We need the outer shell of a drop-down door for a benchtop DNA extractor. Datum: x 0 at its middle, y 0 at its face, z 0 at the hinge axis, which lies at y 8.

- Window: 328 x 167 x 3 mm, corners R4, centred at z 108.5, flush with the face.
- A 3 mm steel backing lies in the shell from y 13 to 16. It carries the hinges and must cover a switch plunger at x -177, z 230.
- Hinge parts hang behind y 3, within x ±134, past the lower edge.
- Room: x -192 to 189, y to 19, z to 246. Below the axis, stay within 10.3 mm of it.

Gloved fingers pull the top edge with up to 20 N and need 20 mm of height to get in. A hand leans on the open door's outer edge with 70 N, which the backing takes to the hinges. It is wiped with ethanol. 600 a year; simple tools, no sliding cores.

The steel backing takes the leaning hand, so this shell can be a light ABS moulding, painted against ethanol wipes. Walls are 2.5 mm, but 2 mm at the rear edge of the one round the window, with 1 degree of draft on the sides.

The window lies in a 3 mm recess with 0.5 mm free all round, on a ledge that laps it by 7 mm. A wall behind the ledge runs back to the backing, to keep liquid wiped round the window out of the hollow.

At the left the top edge stands at z 239, so that the backing covers the switch. From x -66 rightward it drops to z 225, which leaves 21 mm for fingers. A 140 mm gap in the rim there lets them hook behind the face, with 10.5 mm before they meet the backing. A 269 mm gap in the lower rim clears the hinge. The gaps' ends lean 3 degrees, so the two tool halves shut off there without a slide.

Eight cored bosses take tapping screws through the backing.

The model, in CadQuery:

```python
"""Door. Here z is counted from the bench: the hinge axis, the brief's z 0, lies at z 55."""

from math import hypot, radians, tan
import cadquery as cq

WAIST = 295
WALL = 2.5
DRAFT = 0.6
SHUT_OFF = 3
BOSS, PILOT = 6, 2.4                    # for 2.9 tapping screws
STOUT = 3
GAP_Z = 280
GAP_X = (-78, -66)
GRIP_X = (-50, 90)
FACE = 19
DOOR_X, DOOR_Z, DOOR_T = 188, 49, 16
PANE_W, PANE_H, PANE_T, PANE_Z, PANE_LAP = 328, 167, 3, 163.5, 7
BACKING_Y = DOOR_T - STOUT
LEAF_X = 105
LEAF_W = 10
BRACKET_W = 20
BRACKET_X = LEAF_X + (LEAF_W + BRACKET_W) / 2 + 0.3
CLIP_X = BRACKET_X + BRACKET_W / 2 + 0.2
SHAFT_END = CLIP_X + 3

DOOR_BOSSES = [(side * x, z) for side in (-1, 1) for x, z in ((40, 69), (142, 69), (176, 165), (110, 263))]


def tapered(outline, y, amount, angle, blend=0):
    """Extrudes an outline forward from y, narrowing by a draft angle; blend rounds its far edges."""
    body = cq.Workplane("XZ", origin=(0, y, 0)).placeSketch(outline).extrude(amount, taper=angle)
    if blend:
        body = body.faces("<Y").edges().fillet(blend)
    return body


def notches(body, boxes):
    """Gaps in a moulding's rim, which widen from the back of its face rearward."""
    depth = FACE - WALL
    spread = 2 * depth * tan(radians(SHUT_OFF))
    for x0, x1, z0, z1 in boxes:
        body = body.cut(
            cq.Workplane("XZ", origin=(0, FACE, 0))
            .center((x0 + x1) / 2, (z0 + z1) / 2)
            .rect(x1 - x0 + spread, z1 - z0 + spread)
            .extrude(depth, taper=SHUT_OFF)
        )
    return body


def bosses(body, points, height):
    plane = cq.Workplane("XZ", origin=(0, BACKING_Y, 0))
    posts = plane.pushPoints(points).circle(BOSS / 2).extrude(height, taper=-DRAFT)
    pilots = plane.pushPoints(points).circle(PILOT / 2).extrude(height, taper=DRAFT)
    return body.union(posts).cut(pilots)


DOOR_NOTCHES = [(-SHAFT_END - 1, SHAFT_END + 1, DOOR_Z, DOOR_Z + 4), (*GRIP_X, GAP_Z - 4, GAP_Z)]


def door_outline(inset):
    run, rise = GAP_X[1] - GAP_X[0], WAIST - 1 - GAP_Z
    shift = inset * (hypot(run, rise) - run) / rise     # of the sloping edge's ends
    x, bottom = DOOR_X - inset, DOOR_Z + inset
    step, top = GAP_Z - inset, WAIST - 1 - inset
    points = [(-x, bottom), (x, bottom), (x, step), (GAP_X[1] - shift, step), (GAP_X[0] - shift, top), (-x, top)]
    return cq.Sketch().polygon(points + points[:1]).vertices().fillet(2.5)


def pane_outline(grow):
    return (
        cq.Sketch()
        .push([(0, PANE_Z)])
        .rect(PANE_W + 2 * grow, PANE_H + 2 * grow)
        .reset()
        .vertices()
        .fillet(max(4 + grow, 2))
    )


door = tapered(door_outline(0), DOOR_T, DOOR_T, 1).faces("<Y").edges().chamfer(1.2)
door = door.cut(tapered(door_outline(WALL), DOOR_T, DOOR_T - WALL, 1, 1))
door = door.union(tapered(pane_outline(WALL), BACKING_Y, BACKING_Y - WALL, -1))      # a wall round the pane shuts the door's hollow
floor = door.faces("|Y").faces(">Y[1]").val()
door = door.newObject(floor.innerWires()).edges().fillet(WALL / 2)
door = door.cut(tapered(pane_outline(0.5), BACKING_Y, BACKING_Y - WALL - PANE_T, 1, WALL / 2))
door = door.cut(cq.Workplane("XZ").placeSketch(pane_outline(0.5)).extrude(-PANE_T))
door = door.cut(cq.Workplane("XZ").placeSketch(pane_outline(-PANE_LAP)).extrude(-DOOR_T))
door = bosses(door, DOOR_BOSSES, BACKING_Y - WALL)
door = notches(door, DOOR_NOTCHES)      # room for the hinge, and for fingers to hook behind the face

result = door
```
